Back of a robot's screen head, 20,000 a year. It closes the head and carries it on the tilt drive. Datum: centre of the front rim, face +y, z up, mm.

- Bezel: outline 199 x 155, lip 2.35 inside it and 2.5 deep. Its bosses (1.75 pilots) end at y -10, at (x, z) = (±57.6, 58.5), (±89.5, -9.3), (±46.8, -63.4).
- Tilt bracket: rear face y -53, 2.9 holes at (±29, -41.5) and (±8, 5.5).
- Tilt axis along x at y -39, z -58.5; the head moves 5 degrees down (stop at 6) to 35 up.
- Neck knuckle on that axis: 27 radius ball with flats at x ±17, on a 29.5 stem.
- Body dome: 70 radius, centred 97.5 below the axis. A 12 finger gauge must pass at every angle.
- Drive torque through the bracket: 1.3 N m peak.
- Visible, coloured without paint.

The bezel fixes the rim, and the bracket at y −53 needs bosses and screw length behind it, so I make the bowl 82.5 mm deep. It is ABS in its own colour with a 2 mm wall, and draws straight back.

Six screw wells run from the skin to the bezel's bosses, each with a 2.2 mm floor and a 1.2 mm rib to the wall. Four bosses take the bracket. The two pairs are 47 mm apart in height, so the drive loads them with 1.3 / 0.047 = 28 N, or 14 N a screw. The upper, longer bosses have a 12 mm clear sleeve before the thread.

The chin would come too close to the dome in a nod. I cut a dish of 82.5 mm radius about the dome's centre as it lies at the 6 degree stop. That leaves 12.5 mm, and I add material inside to keep 1.8 mm of wall.

The knuckle's notch has 0.7 mm of play behind and 1.7 mm in front, where it must clear the stem in a nod.

The part in CadQuery (millimetres):

```python
"""Head bowl."""

import math
import cadquery as cq

DRAFT = 0.6  # degrees, on ribs, bosses and wells
SLOPE = math.tan(math.radians(DRAFT))
FLOOR = 2.2  # under a screw's head
SMALL_CLEAR, SMALL_WELL = 2.5, 4.5  # thread-forming screws for plastics
LARGE_PILOT, LARGE_CLEAR, LARGE_BOSS = 2.05, 2.9, 5
X, Y, Z = cq.Vector(1, 0, 0), cq.Vector(0, 1, 0), cq.Vector(0, 0, 1)
SIDES = (1, -1)
TORSO_R, DOME_Z = 70, 135.5
TILT_DOWN = 5
NOD_STOP, FINGER_ROOM = TILT_DOWN + 1, 12.5  # degrees; between chin and dome at that stop
TILT_Z = 233
KNUCKLE_R = 27
KNUCKLE_HALF = 17
BRACKET_Y = -14
BRACKET_FOOT, BRACKET_TOP, TOP_SLEEVE = [(29, 17), (-29, 17)], [(8, 64), (-8, 64)], 12  # screws
HEAD_AT = cq.Vector(0, 39, 291.5)
HEAD_A, HEAD_B, HEAD_DEPTH, HEAD_WALL = 99.5, 77.5, 82.5, 2
HEAD_FULL, HEAD_FLAT_TOP = (2.6, 2.2), (4.6, 2.8)  # fullness in plan and side; squareness at rim and pole
NAPE = 0.5  # added fullness round the knuckle
HEAD_SCREWS = [(sx * x, z) for x, z in ((57.6, 58.5), (89.5, -9.3), (46.8, -63.4)) for sx in SIDES]
HEAD_SCREW_Y, NOTCH_GAP = -10, 0.7
CHIN_GAP = 0.5  # the notch is wider in front, to clear the stem in a nod


def pad(w, length, h, plane):
    """A drafted rib or pocket: it is w by h at the plane's origin, and grows along the plane's y."""
    g = SLOPE * length
    return cq.Workplane(plane).wedge(w, length, h, -g, -g, w + g, h + g, centered=(True, False, True))


def peg(d, length, at, way):
    """A drafted pin or hole, d across at its tip."""
    return cq.Solid.makeCone(d / 2, d / 2 + SLOPE * length, length, at, way)


def ball(r, at, pole, seam):
    return cq.Workplane(cq.Plane(at, seam, pole)).sphere(r)


def screw_boss(body, tip, length, boss, pilot, depth, room):
    """A boss from its tip toward the wall, with a pilot hole that has a lead-in."""
    r = pilot / 2 + 0.03
    hole = (
        cq.Workplane("XY", origin=tip.toTuple())
        .polyline([(0, 0.1), (r + 0.4, 0.1), (r, -0.3), (r - SLOPE * depth, -depth), (0, -depth)])
        .close()
        .revolve(360, (0, 0, 0), (0, 1, 0))
    )
    return body.union(room.intersect(peg(boss, length, tip, -Y))).cut(hole)


def screw_well(body, tip, length, well, clear, room, wall=1.5):
    """A tube from its tip out to the skin, with a floor for the screw's head."""
    return (
        body.union(room.intersect(peg(well + 2 * wall, length, tip, -Y)))
        .cut(peg(well, length, tip - Y * FLOOR, -Y))
        .cut(cq.Solid.makeCylinder(clear / 2, FLOOR + 1, tip + Y * 0.5, -Y))
    )


def head_section(y, inset=0, depth=0):
    """The head's outline at a share of its depth: straight at the sides, arched above and below."""
    half = lambda size, full: (size - inset) * math.sqrt(1 - depth**full) * (1 - 0.015 * depth)
    power, points = HEAD_FLAT_TOP[0] + (HEAD_FLAT_TOP[1] - HEAD_FLAT_TOP[0]) * depth**2, []
    for k in range(32):
        c, s, r = math.sin(k * math.pi / 16), math.cos(k * math.pi / 16), 1
        for _ in range(40):
            r /= ((r * c) ** 2 + abs(r * s) ** power) ** (1 / 3)
        x = half(HEAD_A, HEAD_FULL[0]) * r * c
        z = half(HEAD_B, HEAD_FULL[1] + NAPE * depth * min(s, 0) ** 16) * r * s
        points.append(cq.Vector(x, y, z))
    return cq.Wire.assembleEdges([cq.Edge.makeSpline(points, periodic=True, parameters=list(range(33)))])


def head(inset=0):
    """The bowl, less inset all round; an inset one runs out past the rim."""
    depths = [math.sin(math.radians(a)) for a in (*range(0, 85, 7), 88.5)]
    past = inset / 4
    sections = [head_section(past - (HEAD_DEPTH - inset + past) * d, inset, d) for d in depths]
    return cq.Workplane(obj=cq.Solid.makeLoft(sections))


room, axis = head(HEAD_WALL / 2), Z * TILT_Z - HEAD_AT
bowl = head().cut(head(HEAD_WALL))

for x, z in HEAD_SCREWS:
    # A rib ties each well to the wall
    tip = cq.Vector(x, HEAD_SCREW_Y, z)
    outward = (cq.Vector(x, 0, 0) if abs(x) > 80 else cq.Vector(x / 3, 0, z)).normalized()
    rib = pad(20, 44, 1.2, cq.Plane(tip + outward * 10 - Y, outward, outward.cross(-Y)))
    bowl = bowl.union(room.intersect(rib))
    bowl = screw_well(bowl, tip, 50, SMALL_WELL, SMALL_CLEAR, room)

# Bosses for the tilt bracket, the tall ones with a clear sleeve before the thread
for x, z in BRACKET_FOOT:
    bowl = screw_boss(bowl, axis + cq.Vector(x, BRACKET_Y, z), 35, LARGE_BOSS, LARGE_PILOT, 9, room)
for x, z in BRACKET_TOP:
    thread = axis + cq.Vector(x, BRACKET_Y - TOP_SLEEVE, z)
    bowl = (
        bowl.union(room.intersect(peg(5.6, 35, thread + Y * TOP_SLEEVE, -Y)))
        .cut(peg(LARGE_CLEAR, TOP_SLEEVE + 1, thread, Y))
        .cut(peg(LARGE_PILOT - 0.2, 14, thread - Y * 13, Y))
    )

# A shallow dish under the chin leaves a finger its room over the dome in a nod
nod = math.radians(NOD_STOP)
dome = axis + cq.Vector(0, math.sin(nod), -math.cos(nod)) * (TILT_Z - DOME_Z)
below_rim = cq.Workplane("XY", origin=(0, -75, 50)).box(300, 150, 400)
dish = ball(TORSO_R + FINGER_ROOM + HEAD_WALL - 0.2, dome, X, -Z).intersect(room).intersect(below_rim)
bowl = bowl.union(dish).cut(ball(TORSO_R + FINGER_ROOM, dome, X, -Z))

half = KNUCKLE_HALF + NOTCH_GAP
notch = ball(KNUCKLE_R + NOTCH_GAP + CHIN_GAP, axis + Y * CHIN_GAP, X, Y).intersect(
    pad(2 * half, 60, 60, cq.Plane(axis - Y * 30, X, Z))
)
bowl = bowl.cut(notch)

result = bowl
```
